A solar panel's 50 mA must pass from a pad on its underside to a soldered 1 mm lead through a piece that a child clamps with one screw, with at least 1 N on the pad. Taking the screw's axis as datum, the pocket is 4 mm wide, closed 6.35 mm away on one side and open on the other, where the holder's outer face is 5 mm away; the pad lies 2.0 mm above the piece's underside once the screw's conical point has lifted it. Two go in each toy, 200,000 a year, and splash reaches them.

A screw driven straight at the pad could crack the panel, so the piece is a spring. A strip 3.6 mm wide and 0.25 mm thick is folded back on itself like a hairpin, with a 6 mm leaf on top. It stands about 2.7 mm high when free and 2.0 mm when clamped. Squeezing it 0.7 mm at about 2.3 N/mm gives 1.6 N on the pad.

Phosphor bronze keeps its spring and conducts well. At this load the bend sees about 300 MPa, within reach of spring-hard strip. Tin plating helps the soldering and resists splash.

The screw's point sits in a 1 mm hole, which pins the tab against a pull on the lead. The fold ends 6.25 mm from that hole, just inside the pocket's end. On the other side a 2 mm wide tail comes out of the holder by 2 mm, where the lead is soldered. Blanking and one fold make the whole piece.

The model, in OpenSCAD:

```openscad
// Lead tab, drawn as clamped. When free its fold must stand at 168 degrees, not 175, which makes it 2.7 mm high.

$fn = 96;
eps = 0.01;

TAB_T = 0.25;
TAB_W = 3.6;
TAB_HOLE_D = 1;
TAB_FOLD_X = 5.5;
TAB_FOLD_R = 0.5;
TAB_LEAF_L = 6;
TAB_FOLD = 175;
TAB_HEEL_X = -3;
TAB_TAIL_L = 4;
TAB_TAIL_W = 2;
TAB_EDGE_R = 0.3;

// The lead is soldered on the tail, which points along -x.
module tab_outline(end) {
    translate([TAB_HEEL_X, -TAB_W / 2])
        square([end - TAB_HEEL_X, TAB_W]);
    translate([TAB_HEEL_X - TAB_TAIL_L, -TAB_TAIL_W / 2])
        square([TAB_TAIL_L + eps, TAB_TAIL_W]);
}

module base() {
    difference() {
        union() {
            offset(r = TAB_EDGE_R) offset(delta = -TAB_EDGE_R)
                offset(r = -TAB_EDGE_R) offset(delta = TAB_EDGE_R)
                    tab_outline(TAB_FOLD_X);
            // The corners at the fold stay square.
            translate([0, -TAB_W / 2])
                square([TAB_FOLD_X, TAB_W]);
        }
        circle(d = TAB_HOLE_D);
    }
}

// A point of the fold in the XZ plane, at radius r and a degrees from the base.
function fold_point(r, a) =
    [TAB_FOLD_X + r * sin(a), TAB_T + TAB_FOLD_R - r * cos(a)];

// The fold and the leaf, seen from the side.
module fold_profile() {
    steps = $fn / 2;
    outer_r = TAB_FOLD_R + TAB_T;
    leaf = TAB_LEAF_L * [cos(TAB_FOLD), sin(TAB_FOLD)];
    polygon(concat(
        [[TAB_FOLD_X - eps, 0]],
        [for (i = [0:steps]) fold_point(outer_r, TAB_FOLD * i / steps)],
        [fold_point(outer_r, TAB_FOLD) + leaf, fold_point(TAB_FOLD_R, TAB_FOLD) + leaf],
        [for (i = [0:steps]) fold_point(TAB_FOLD_R, TAB_FOLD * (1 - i / steps))],
        [[TAB_FOLD_X - eps, TAB_T]]
    ));
}

union() {
    linear_extrude(TAB_T) base();
    rotate([90, 0, 0])
        linear_extrude(TAB_W, center = true) fold_profile();
}
```
